Where the arm's main cable reaches a circuit board, a cable tie must hold it, so that twisting in the joint never pulls on the plug. Give the tie something to grip.

The board is 1.6 mm thick, with a 3.2 mm hole whose centre is 3.6 mm from the edge of an opening. The cable, 4.2 mm thick, runs through that opening square to the board, with its axis 5.5 mm from the hole's centre. Don't overhang the edge. Nothing may stand more than 14 mm off the board. The tie is up to 3.6 mm wide and must not slip off, whatever its angle. One arm takes nine, so 9,000 a year.

A small spool answers this: the tie goes round cable and spool together, and a rim at each end keeps it on. Being round, it can be fitted at any angle.

The waist is 4 mm long, which takes the 3.6 mm tie, and 6.2 mm across. The rims are 7 mm across and 2 mm thick. That leaves 0.1 mm to the board's edge, and the cable lies snugly against them.

The post is 8 mm long. A 3.2 mm bore lets an M3 screw pass through post and board into a nut. With the screw's 3 mm head it stands 11 mm off the board, inside the 14 mm.

At 9,000 a year it suits bar work on a lathe: 6061-T6 is grooved, drilled and parted off. One end has a 0.5 mm chamfer.

The part in FreeCAD (millimetres):

```python
"""Tie post. A spool, from whose waist the cable's tie can't slide off."""

import FreeCAD as App
import Part
from FreeCAD import Vector

TIE_POST = 8


def profile(points):
    """Half the section of a turned piece, from (radius, z)."""
    corners = [Vector(r, 0, z) for r, z in points]
    return Part.Face(Part.makePolygon(corners + corners[:1]))


POST_PROFILE = [(1.6, 0), (3.5, 0), (3.5, 2), (3.1, 2), (3.1, TIE_POST - 2), (3.5, TIE_POST - 2), (3.5, TIE_POST - 0.5), (3.5 - 0.5, TIE_POST), (1.6, TIE_POST)]

result = profile(POST_PROFILE).revolve(Vector(0, 0, 0), Vector(0, 0, 1), 360)
Part.show(result)
```
